A door latch on our cleanroom airlock needs a guide for its bolt that works without grease. The housing is a stainless casting with a blind bore, 17 across and 43 deep, which opens at the door's free edge; count all depths from there. The bolt is polished, hardened steel, 13.8 across. When latched it sits 24.5 deep and sticks out 17.5, and a roller presses sideways on it with 49 N at 14.5 outside the edge. The hand draws it in by 9.4. Behind it a coil spring, 13 across, fills the rest of the bore. A lever's finger, 6 across, enters from the side of the bore that faces away from the door and hooks into the bolt. Its tip travels from depth 18.5 to 27.9, through a housing slot that is 7 wide and runs from 15 to 30. The lever turns by 31° on a pin at depth 21, 17.5 out from the bore's axis, so the drawn finger leans, and its back is only 27 deep where it passes the bore's wall. Expect 5 to 40 °C and traces of cleaning alcohol. 600 a year.

Steel sliding dry in a stainless housing tends to gall, so the bolt gets a sleeve of acetal, which slides on polished steel without grease.

The load is light. The roller's 49 N tips the bolt, and the mouth of the bush carries 49 x (14.5 + 24.5) / 24.5 = 78 N. Spread over the first 5 mm that is 78 / (5 x 13.8) = 1.1 MPa, so a wall of 1.5 is enough.

The outside is 17.08, a press fit of 0.08 in the 17 bore, with a 0.4 chamfer to lead it in. The inside is reamed to 14.0. Pressing closes it by nearly the same 0.08, and about 0.1 of play is left round the bolt. The bush is 43 long and lines the whole bore, so it also keeps the spring in line.

It is turned from rod. A slot of 15 x 7 is then milled through one wall only, to match the housing's, so that the finger can reach the bolt.

The part in OpenSCAD (millimetres):

```openscad
// Bolt bush.

$fn = 96;

eps = 0.01;

BUSH_LEAD = 0.4;
FINGER_D = 6;
FINGER_X = -18.5;
FINGER_RUN = 8;
FINGER_SLOT_W = FINGER_D + 1;
BOLT_D = 14;
BOLT_BORE_END = -43;
BOLT_SEAT_D = 17;  // for its bush
BOLT_BUSH_D = BOLT_SEAT_D + 0.08;

module finger_slot() {
    // For the lever's finger
    hull()
        for (x = [FINGER_X - FINGER_RUN, FINGER_X])
            translate([x, 0])
                circle(d = FINGER_SLOT_W);
}

module bush_blank() {
    r = BOLT_BUSH_D / 2;
    l = -BOLT_BORE_END;
    rotate([0, -90, 0])
        rotate_extrude()
            polygon([
                [0, 0],
                [r, 0],
                [r, l - BUSH_LEAD],
                [r - BUSH_LEAD, l],
                [0, l]
            ]);
}

// Lines the housing's bore, so that the bolt runs dry.
// Its mouth, at the door's free edge, is at x = 0; depth runs toward -x, and +z points away from the door.
difference() {
    bush_blank();
    translate([eps, 0, 0])
        rotate([0, -90, 0])
            cylinder(d = BOLT_D, h = -BOLT_BORE_END + 2 * eps);
    linear_extrude(BOLT_SEAT_D)
        finger_slot();
}
```
